Two identical uprights form the cage of a racing quadcopter, 6,000 a year. Coordinates are (y rearward, height above the base), mm.

- Base, 4 thick: slots 4.2 x 3.8 at y = -22.2 and 26.2. M2 x 8 screws come up at y = -17 and 21, into square nuts 4 x 4 x 1.2.
- M2 screws: camera pivot (-19, 22.6), cross rods (-14.5, 34.5) and (17.5, 21.3).
- Shelf tab 7 x 1.5 at (5, 27.2), falling 15 degrees rearward. Upright board tab 1.6 x 3.6 at (21.7, 10.3).
- Aerial tie 1.8 x 0.6 round the top edge near y = 0.
- Circuit boards cross the part's plane from y = -11.5 to 15.5, up to 18.7 high.
- Propeller tips, 38.1 radius about y = ±46 and 32.4 outboard of the outer face, pass 15 to 20 high.
- Ten thin wires pass through, above the boards.
- Frontal knocks; low price.

A flat plate can hold the camera, rods, shelf and tail board in one cut, so I rout it from phenolic laminate. At 4 mm thick it holds the 4 mm square nuts flush with its faces.

Two tabs, 3.6 mm long, carry a frontal blow into the base. The screws only pull down, through T-shaped slots that take the nuts from the side. An arch 19 mm high lets the boards pass through.

Between the front foot and the crest, the front edge steps back to y = -21.5. That leaves 2.5 mm to the propeller tips; the rear edge leaves 2.2 mm. Above the blades the front edge comes forward again, round the camera pivot.

The slots for the shelf and board have round ends sized to bear on the four corners of each tab, so those slots need no corner reliefs. A window above the arch passes the wires, and a small slot near the top edge takes the aerial tie.

The part in CadQuery (millimetres):

```python
"""Side plate. Its x is the craft's y, and its y the height."""

import math
import cadquery as cq

M2_CLEAR = 2.2
PLATE_T, EDGE_BREAK = 4, 0.4
RELIEF_R = 0.8  # inside corners, for a 1.5 cutter
FIT = 0.2  # play of a tab in its slot; the sheet's thickness strays by 0.1
SIDE_FRONT = [(-25.2, 0, 0), (-25.2, 7, 0.8), (-21.5, 12, 3), (-21.5, 19.5, 3), (-26.2, 23.2, 0.8), (-26.4, 25.6, 0.8)]
SIDE_CREST = [(-19.7, 34.2, 1), (-19.3, 36.2, 0.6), (-15, 37.6, 4), (-9.9, 35.6, 0.8), (-9.3, 37.1, 0.5), (3, 33.8, 4)]
SIDE_REAR = [(21.8, 22.6, 3), (22, 15, 3), (24.6, 12.6, 2), (29, 6, 2), (29, 0, 0)]
SIDE_ARCH = [(16.5, 0, 0), (16.5, 16, 2), (13.5, 19, 2), (-12.5, 19, 3), (-12.5, 0, 0)]  # room for the boards
SIDE_WINDOW = [(-10, 21.4, 1), (10.5, 21.4, 0.9), (-8, 28.2, 1.5)]
TAB_L, TAB_H, TAB_Y = 3.6, 3.8, (-22.2, 26.2)
FOOT_SCREW_Y = (-17, 21)
NUT_SLOT, NUT_Z, FOOT_SLOT_TOP = (5.6, 1.6), 2, 4.8
PIVOT = (-19, 22.6)
STANDOFFS = [(-14.5, 34.5), (17.5, 21.3)]
SLOPE, SHELF_ORIGIN = 15, (0, -4, 32.3)
SHELF = cq.Plane(SHELF_ORIGIN, (1, 0, 0), (0, math.sin(math.radians(SLOPE)), math.cos(math.radians(SLOPE))))
VTX_T = 1
TAPE_T = 0.8
SHELF_T = 1.5
SHELF_TAB, SHELF_TAB_S = 7, 10
SLOT_W = SHELF_T + FIT  # the ties' slots have the same width
SHELF_N = -VTX_T - TAPE_T - SHELF_T  # its underside
TIE_W = 1.8
TIE_S, CREST_N, TIE_BAR = 4, 3.25, 2.1
TAIL_Y = 22.5
TAIL_Z = 8
TAIL_T = 1.6
TAIL_TAB, TAIL_TAB_Z = 3.6, 2.3


def on_shelf(x, s, n):
    return SHELF.toWorldCoords((x, s, n)).toTuple()


def rounded(corners):
    """A closed outline on the plate's underside from corners (x, y, radius)."""
    points, turns = [cq.Vector(x, y) for x, y, _ in corners], []
    for k, point in enumerate(points):
        back, on = (points[k - 1] - point).normalized(), (points[(k + 1) % len(points)] - point).normalized()
        half, radius = back.getAngle(on) / 2, corners[k][2]
        crown = point + (back + on).normalized() * (radius / math.sin(half) - radius)
        turns.append((point + back * (radius / math.tan(half)), crown, point + on * (radius / math.tan(half))))
    start = turns[-1][2]
    wire = cq.Workplane("XY", origin=(0, 0, -PLATE_T / 2)).moveTo(start.x, start.y)
    for (_, _, radius), (begin, crown, end) in zip(corners, turns):
        wire = wire.lineTo(begin.x, begin.y)
        if radius:
            wire = wire.threePointArc((crown.x, crown.y), (end.x, end.y))
    return wire.close()


def relief(x, y, way_x, way_y):
    """Where a cutter stands to clear the inside corner at x, y; the way points into the open."""
    reach = (RELIEF_R - 0.1) / math.sqrt(2)
    return x + way_x * reach, y + way_y * reach


def close_slot(length, thickness):
    """Overall length and width of a round-ended slot whose ends bear on the four corners of a square tab."""
    width = thickness + FIT
    return length + FIT / 2 - math.sqrt(width ** 2 - thickness ** 2) + width, width


outline = rounded(SIDE_FRONT + SIDE_CREST + SIDE_REAR + SIDE_ARCH)
window = rounded(SIDE_WINDOW)

openings = (
    window.extrude(PLATE_T)
    .pushPoints([relief(y + way * TAB_L / 2, 0, way, -1) for y in TAB_Y for way in (-1, 1)])
    .circle(RELIEF_R)
    .extrude(PLATE_T)
    .pushPoints([PIVOT, *STANDOFFS])
    .circle(M2_CLEAR / 2)
    .extrude(PLATE_T)
    # T-slots for screw and square nut
    .pushPoints([(y, 0) for y in FOOT_SCREW_Y])
    .slot2D(2 * FOOT_SLOT_TOP, M2_CLEAR, 90)
    .extrude(PLATE_T)
    .pushPoints([(y, NUT_Z + NUT_SLOT[1] / 2) for y in FOOT_SCREW_Y])
    .slot2D(*NUT_SLOT)
    .extrude(PLATE_T)
    .pushPoints([on_shelf(0, SHELF_TAB_S, SHELF_N + SHELF_T / 2)[1:]])
    .slot2D(*close_slot(SHELF_TAB, SHELF_T), -SLOPE)
    .extrude(PLATE_T)
    .pushPoints([on_shelf(0, TIE_S, CREST_N - TIE_BAR - SLOT_W / 2)[1:]])
    .slot2D(TIE_W + SLOT_W, SLOT_W, -SLOPE)
    .extrude(PLATE_T)
    .pushPoints([(TAIL_Y - TAIL_T / 2, TAIL_Z + TAIL_TAB_Z)])
    .slot2D(*close_slot(TAIL_TAB, TAIL_T), 90)
    .extrude(PLATE_T)
)

plate = (
    outline.extrude(PLATE_T)
    .faces("|Z")
    .edges()
    .filter(lambda e: e.Center().y > 0.01)
    .chamfer(EDGE_BREAK)
    .pushPoints([(y, -TAB_H / 2) for y in TAB_Y])
    .rect(TAB_L, TAB_H)
    .extrude(PLATE_T)
    .edges("|Z")
    .edges("<Y")
    .chamfer(0.5)  # lead-in
    .cut(openings)
)

result = plate
```
